- Closes the right side of an airborne camera's metal housing against dust and rain. 60 a year.
- Datum: x to the tail, z as height above the ground, in the plane of the housing's side.
- Housing outline (x, z): (-103, 197), (-103, 112), (-35, 112), (1, 45), (70, 45), (99, 76), (99, 197).
- M3 threads at (-98, 117), (-46, 117), (7, 50), (68, 50), (94, 134), (94, 192), (8, 192), (-98, 192); screws 8 mm long.
- Seal: a closed-cell foam gasket 1.5 mm thick and 4 mm wide along the edge, from 1 to 5 mm inside the outline, to be pressed to 1 mm. The housing's wall under it is 3.5 mm thick. The gasket leaves 5.4 mm holes round the screws.
- The cover may stand out by up to 30 mm.
- Opened only in the workshop. Sun, dew, -20 to +40 °C.

A large, thin lid has to press evenly on soft foam between screws that are up to 106 mm apart. A flat 2 mm sheet of nylon would bow there. So raised fields with sloping sides stand on it, up to 19.5 mm high and hollow behind a wall of 1.6 mm, on the slopes up to 2.5 mm. They stiffen the middle at little weight. Powder printing makes this shape without a mould, which suits 60 a year.

The edge follows the housing 1 mm inside its outline, so the lid never overhangs, even when a screw hole is slightly off. Round each of the eight holes a pad, 5.4 mm across and 1 mm high, reaches through the gasket to the metal. The screws tighten on these pads, so the foam is pressed from 1.5 to 1 mm there. But the pads are nylon and can be crushed: each has 14 mm², which yields at about 45 MPa, or 620 N, and an M3 screw pulls that hard at 0.2 x 3 mm x 620 N = 0.37 N m. So the screws are tightened to 0.2 N m. Of the foam's 4 mm, only the outer 2.5 mm lies on the housing's wall, and the fields' hollows begin 3 mm inside the outline. So beside them a strip just 2 mm wide is squeezed, and a spray test must show that it keeps the rain out. The fields are cut away round each screw, so that its head sits on the 2 mm sheet and a driver reaches it. An 8 mm screw then has 5 mm in the thread.

CAD program (FreeCAD, mm):

```python
"""Right camera cover.

x is the brief's x, and y is its height z. z points into the housing, from the sheet's inner face, which lies 1 mm outside the housing's side.
"""

import math
import FreeCAD as App
import Part
from FreeCAD import Vector

M3_CLEAR = 3.4
CAMERA_TOP = 197
CAMERA_STEP = 112
CAMERA_FILLET = 5.5
CAMERA_OUTLINE = [(-103, CAMERA_TOP, 3), (-103, CAMERA_STEP, 3), (-35, CAMERA_STEP, CAMERA_FILLET), (1, 45, 3), (70, 45, 3), (99, 76, 3), (99, CAMERA_TOP, 3)]
COVER_SCREWS = [(-98, 117), (-46, 117), (7, 50), (68, 50), (94, 134), (94, 192), (8, 192), (-98, 192)]
COVER_T, COVER_WALL = 2, 1.6
GASKET_GAP = 1
COVER_PAD_D = 5.4
COVER_FIELDS = [
    ([(-26, 195.5), (-18, 100), (97.5, 100), (97.5, 195.5)], [(-8, 189), (-0.5, 100), (96.5, 100), (96.5, 189)], 21.5),
    ([(-36, 118), (2, 46.5), (69.5, 46.5), (97.5, 76.5), (97.5, 118)], [(-17, 115), (16.5, 52), (68, 52), (96.5, 82.5), (96.5, 115)], 21.5),
    ([(-58, 178), (-67, 113.5), (4, 113.5), (4, 178)], [(-38, 178), (-46, 120), (4, 120), (4, 178)], 11),
    ([(-101.5, 195.5), (-101.5, 168), (4, 168), (4, 195.5)], [(-95, 190), (-95, 170), (4, 170), (4, 190)], 13.5),
]


def outline(points):
    """A closed face through (x, y, corner radius)."""
    corners = [Vector(x, y, 0) for x, y, radius in points]
    arcs = []
    for i, corner in enumerate(corners):
        radius = points[i][2]
        back = (corners[i - 1] - corner).normalize()
        ahead = (corners[(i + 1) % len(corners)] - corner).normalize()
        half = back.getAngle(ahead) / 2
        length = radius / math.tan(half)
        middle = (back + ahead).normalize() * (radius / math.sin(half) - radius)
        arcs.append((corner + back * length, corner + middle, corner + ahead * length))
    edges = []
    for i, arc in enumerate(arcs):
        edges.append(Part.LineSegment(arcs[i - 1][2], arc[0]).toShape())
        edges.append(Part.Arc(*arc).toShape())
    return Part.Face(Part.Wire(edges))


def cover_fields(wall):
    """The raised fields with the wells of their screws; with a wall, the room inside them."""
    def plan(points, z):
        corners = [Vector(x, y, z) for x, y in points]
        face = Part.Face(Part.makePolygon(corners + corners[:1]))
        if wall:
            face = face.makeOffset2D(-wall, 2)
        return face.OuterWire

    lofts = [
        Part.makeLoft([plan(foot, 0 if wall else COVER_T), plan(face, height - wall)], True, True)
        for foot, face, height in COVER_FIELDS
    ]
    fields = lofts[0]
    for loft in lofts[1:]:
        fields = fields.fuse(loft).removeSplitter()
    for x, y in COVER_SCREWS:
        fields = fields.cut(Part.makeCylinder(5 + wall, 60, Vector(x, y, -30)))
    width, depth = 32 + 2 * wall, 54 + 2 * wall
    fields = fields.cut(Part.makeBox(width, depth, 60, Vector(102 - width / 2, 145 - depth / 2, -30)))
    return fields.removeSplitter()


def cover_plan():
    return outline(CAMERA_OUTLINE).makeOffset2D(-1)


def make_left_camera_cover():
    cover = cover_plan().extrude(Vector(0, 0, COVER_T))
    cover = cover.fuse(cover_fields(0)).removeSplitter()
    cover = cover.cut(cover_fields(COVER_WALL))
    pads = [Part.makeCylinder(COVER_PAD_D / 2, GASKET_GAP, Vector(x, y, -GASKET_GAP)) for x, y in COVER_SCREWS]
    cover = cover.multiFuse(pads).removeSplitter()
    for x, y in COVER_SCREWS:
        cover = cover.cut(Part.makeCylinder(M3_CLEAR / 2, 60, Vector(x, y, -30)))
    return cover.removeSplitter()


result = make_left_camera_cover().mirror(Vector(0, 0, 0), Vector(0, 0, 1))
Part.show(result)
```
